- Joins a small centrifuge motor to four soft rubber mounts, which keep its shaking from the housing.
- Origin: shaft axis at the motor's front face; z up, mm.
- Motor, below: 27.7 across, 37.8 long. On its face are a boss, 10 across and 2 high, and two M2.5 threads, 3 deep, at (±8, 0).
- Mounts: 14 mm rubber necks between 17 mm collars, at (±31, ±13), middle of the neck at z −19.25. A 16 mm washer lies under each and must still catch the bracket if the rubber tears.
- The motor stands up through a deck opening of 21.8 radius, between z −6 and −12. A spinning 8 mm hub begins at z 3.
- Loads: 13 N upward when the rotor is pulled off; 1.6 N of imbalance turning at 117 Hz.
- Indoors, sometimes damp. Yearly need: 30,000.

The motor's face is above the deck and its mounts are below, so the bracket is a hat: a crown on the motor, two legs down through the opening, and feet 20 mm lower.

Crown and legs are 20 mm wide. Their outer corners lie √(10² + 17²) = 19.7 mm from the axis and clear the opening by 2.1 mm. The legs stand 31 mm apart, which leaves 1.65 mm each side of the motor. A 10.1 mm hole centres it on its boss.

A progressive die suits 30,000 a year, and zinc plating protects the DC01 steel from damp. With 1.5 mm sheet, 4 mm screws still enter the motor by 2.5 mm. Pulling the rotor off bends the crown most beside its centre hole: 6.5 N × 23 mm / (9.9 × 1.5² / 6) = 40 MPa, which is low for this steel.

The feet widen to 46 mm, leaving 3 mm of metal outside the 14 mm mount holes. Those holes are smaller than the washers, so the motor can't drop.

The model, in OpenSCAD:

```openscad
// Motor bracket. A hat section along y; the motor hangs under its crown.
// Drawn a quarter turn about z from the places listed for the motor and mounts: y here is x there.

$fn = 96;

MOTOR_BOSS = 10;
MOTOR_SCREW_X = 8;
MOTOR_SCREW_HOLE = 2.8;
SHEET = 1.5;
BEND_R = 1.5;
HAT_W = 20;
HAT_SPAN = 31;
HAT_DROP = 20;
PAD_W = 46;
PAD_FROM = 21;
PAD_TO = 41;
PAD_R = 2;
MOUNT_X = 31;
MOUNT_Y = 13;
MOUNT_HOLE = 14;
FAR = 100;  // past everything

leg = HAT_SPAN / 2 + SHEET / 2;
foot = SHEET / 2 - HAT_DROP;

// rounds the outer and inner corners of a 2D shape
module rounded(outer, inner) {
    offset(r = outer) offset(delta = -outer)
        offset(r = -inner) offset(delta = inner)
            children();
}

// all that lies below the sheet's middle line, raised by d
module below(d) {
    mid_r = BEND_R + SHEET / 2;
    rounded(mid_r + d, mid_r - d)
        offset(delta = d)
            polygon([
                [-FAR, foot], [-leg, foot], [-leg, SHEET / 2],
                [leg, SHEET / 2], [leg, foot], [FAR, foot],
                [FAR, -FAR], [-FAR, -FAR]
            ]);
}

module hat_section() {
    difference() {
        below(SHEET / 2);
        below(-SHEET / 2);
    }
}

module plan() {
    difference() {
        rounded(PAD_R, PAD_R) {
            square([HAT_W, 2 * PAD_TO], center = true);
            for (y = [-1, 1] * (PAD_FROM + PAD_TO) / 2)
                translate([0, y])
                    square([PAD_W, PAD_TO - PAD_FROM], center = true);
        }
        circle(d = MOTOR_BOSS + 0.1);
        for (y = [-MOTOR_SCREW_X, MOTOR_SCREW_X])
            translate([0, y]) circle(d = MOTOR_SCREW_HOLE);
        for (x = [-MOUNT_Y, MOUNT_Y], y = [-MOUNT_X, MOUNT_X])
            translate([x, y]) circle(d = MOUNT_HOLE);
    }
}

intersection() {
    rotate([90, 0, 90])
        linear_extrude(FAR, center = true) hat_section();
    linear_extrude(FAR, center = true) plan();
}
```
